A toy robot's face needs a window that hides two eye lamps and an infrared receiver but lets their light through. Heights are above the floor, depths forward of the head's seam, widths from the middle plane, in mm.

- The front head shell has a goggle-shaped opening, about 70 wide, 21 high at the nose and 33 at the eyes. Its outer face lies 36.3 forward in the middle and 25 at the outer ends.
- Two bosses for ST2.2 screws end 22.9 forward, in the middle plane at heights 145.9 and 173.8.
- The lamp carrier's front face lies 21.5 forward and shares these screws.
- The receiver, at height 160, reaches 26.5 forward.
- It must survive drops and a 90 N pull by a child.
- 100,000 a year.

The window has to pass visible light and infrared and survive a drop, which points to tinted polycarbonate; acrylic would be clear enough but more brittle. I mould it as a cup that goes in from behind. Its face follows the head's curve, stands 0.6 mm proud and is 1.4 mm thick. The side walls run back to the carrier and narrow forward by 1°, which also lets them leave the mould.

Above and below the nose a tab, 5.6 mm wide and 1.4 thick, fills the space between boss and carrier. A pull from outside presses the tabs against the bosses, so the screws are not what holds the visor in. The holes are 2.5 mm, free for the screws. Round the edge 0.12 mm of gap is enough to fit it without a visible slot. The gate sits on the rear rim, hidden behind the face.

The part in build123d (millimetres):

```python
"""Visor."""

import math
from bisect import bisect
from functools import cache
from itertools import accumulate, pairwise
from build123d import *

X, Y, Z = Vector(1, 0, 0), Vector(0, 1, 0), Vector(0, 0, 1)
FRONT = -1
WALL = 1.6
DRAFT = 1
SLOPE = math.tan(math.radians(DRAFT))
OVERRUN = 1  # of a half skin past its seam
CLEARANCE = 2.5
HEAD_ROWS = ((-40, 138, 177.5, 20, 20), (-35.5, 133.7, 182, 25, 25), (-28, 128.7, 187, 30.3, 30.3), (-15, 125.3, 191.3, 34.8, 34.8), (0, 124.5, 192.5, 36.3, 36.3),
             (15, 125.3, 191.3, 34.8, 34.8), (28, 128.7, 187, 30.3, 30.3), (35.5, 133.7, 182, 25, 25), (40, 138, 177.5, 20, 20))
HEAD_FULL = 2.3
VISOR_OUTLINE = ((0, 170.3), (8, 172), (20, 176.4), (30.8, 171.4), (35, 159.8), (30.2, 148), (19, 143.5), (8, 147.4), (0, 149.4))
VISOR_RIM_Y, LENS_PROUD, LENS_WALL = -21.5, 0.6, 1.4
VISOR_SCREWS = (173.8, 145.9)


@cache
def flowing(rows, count=300):
    """Close rows on curves that pass through the given ones and never overshoot them."""
    steps = [math.hypot(b[0] - a[0], max(abs(v - u) for u, v in zip(a[1:], b[1:]))) for a, b in pairwise(rows)]
    rates = [[(v - u) / h for u, v in zip(a, b)] for (a, b), h in zip(pairwise(rows), steps)]
    slopes = [rates[0], *([2 * p * q / (p + q) if p * q > 0 else 0 for p, q in zip(a, b)] for a, b in pairwise(rates)), rates[-1]]
    run, out = [0, *accumulate(steps)], []
    for i in range(count + 1):
        s = run[-1] * i / count
        k = min(bisect(run, s), len(steps)) - 1
        t, h = (s - run[k]) / steps[k], steps[k]
        out.append([(1 + 2 * t) * (1 - t) ** 2 * a + t * (1 - t) ** 2 * h * p + t * t * (3 - 2 * t) * b + t * t * (t - 1) * h * q
                    for a, b, p, q in zip(rows[k], rows[k + 1], slopes[k], slopes[k + 1])])
    return out


def row_at(rows, place, inset):
    """The row at a place of the surface that lies inset under the skin (over it, if negative)."""
    line, reach = flowing(rows), abs(inset)
    if not inset:
        a, b = next(((a, b) for a, b in pairwise(line) if place <= b[0]), line[-2:])
        return [u + (v - u) * (place - a[0]) / (b[0] - a[0]) for u, v in zip(a, b)]
    near = [(r, math.copysign(math.sqrt(max(reach ** 2 - (r[0] - place) ** 2, 0)), inset)) for r in line if abs(r[0] - place) <= reach + 1e-6]
    pick = min if inset > 0 else max
    return [place, -pick(-r[1] - d for r, d in near), *(pick(r[i] - d for r, d in near) for i in (2, 3, 4))]


def arch(row, way, full, start=0.0, lean=0.0, tilt=0.0):
    """Half a section, in front of the seam (way -1) or behind it (1). full: 2 is an ellipse, 4 nearly square."""
    z, x0, x1 = row[:3]
    depth, half = row[4 if way > 0 else 3] - start, (x1 - x0) / 2
    fine = []
    for k in range(201):
        c, rise = math.cos(k * math.pi / 200), math.sin(k * math.pi / 200) ** (2 / full) * depth if 0 < k < 200 else 0
        fine.append(Vector((x0 + x1) / 2 + (half - lean * rise) * math.copysign(abs(c) ** (2 / full), c), way * (start + rise), z - tilt * (start + rise)))
    run = [0, *accumulate((b - a).length for a, b in pairwise(fine))]
    spots = [(bisect(run, s := run[-1] * k / 12) - 1, s) for k in range(1, 12)]
    points = [fine[0], *(fine[i] + (fine[i + 1] - fine[i]) * ((s - run[i]) / (run[i + 1] - run[i])) for i, s in spots), fine[-1]]
    ends = [Vector(-lean, way * out, -tilt * out).normalized() * (run[-1] / 12) for out in (1, -1)]
    return Edge.make_spline(points, ends, parameters=list(range(13)), scale=False)


def levels(rows, inset, count):
    """Rows at even steps along the surface; a loft through uneven sections would bulge."""
    first, last = rows[0][0], rows[-1][0]
    places = [first + inset + (r[0] - first) * (1 - 2 * inset / (last - first)) for r in flowing(rows)]
    return [row_at(rows, places[round(k * (len(places) - 1) / (count - 1))], inset) for k in range(count)]


@cache
def half_skin(rows, way, full, inset=0.0, count=21):
    """The solid in front of the seam or behind it, drafted from the seam; it runs OVERRUN past the seam."""
    wires, middle, half = [], (rows[0][0] + rows[-1][0]) / 2, (rows[-1][0] - rows[0][0]) / 2
    for row in levels(rows, inset, count):
        edge = arch(row, way, full, -OVERRUN, SLOPE, SLOPE * (row[0] - middle) / half)
        wires.append(Wire([edge, Edge.make_line(edge @ 1, edge @ 0)]))
    return Solid.make_loft(wires)


def upright(y):
    """A sketch plane at that y, with x to the right and z up; it faces the front."""
    return Plane.XZ.offset(-y)


def mirrored(half):
    """A closed outline from its right half."""
    return (*half, *((-x, z) for x, z in reversed(half) if x))


def window(points, y0, y1, grow=0.0, draft=DRAFT):
    """A smooth outline drawn out from y0, where it is larger by grow, to y1, narrowing on its way."""
    curve = Edge.make_spline([(x, 0, z) for x, z in points], periodic=True)
    turn = math.copysign(1, sum(a[0] * b[1] - b[0] * a[1] for a, b in pairwise((*points, points[0]))))
    spots = [(curve @ (k / 40), (curve % (k / 40)).cross(Y) * -turn) for k in range(40)]
    ends = ((y0, grow), (y1, grow - abs(y1 - y0) * math.tan(math.radians(draft))))
    return Solid.make_loft([Wire([Edge.make_spline([p + out * more + Y * y for p, out in spots], periodic=True, parameters=list(range(41)))])
                            for y, more in ends], ruled=True)


ALONG_X = Location(Plane((0, 0, 0), x_dir=Z, z_dir=-X))
VISOR = mirrored(VISOR_OUTLINE)


def head_skin(way, inset=0.0):
    return half_skin(HEAD_ROWS, way, HEAD_FULL, inset).moved(ALONG_X)


skin = head_skin
outline = VISOR
rim_y = VISOR_RIM_Y
screws = VISOR_SCREWS

middle = sum(screws) / 2
with BuildPart() as cup:
    add(window(outline, rim_y, -45))
    add(skin(FRONT, -LENS_PROUD), mode=Mode.INTERSECT)
    with BuildSketch(upright(rim_y)):
        with Locations((0, middle)):
            SlotCenterToCenter(abs(screws[0] - screws[1]), 5.6, rotation=90)
        with Locations(*[(0, z) for z in screws]):
            Circle(CLEARANCE / 2, mode=Mode.SUBTRACT)
    extrude(amount=LENS_WALL)
    add(window(outline, rim_y + 1, -45, -LENS_WALL + 0.05) & skin(FRONT, WALL / 2), mode=Mode.SUBTRACT)

result = cup.part
```
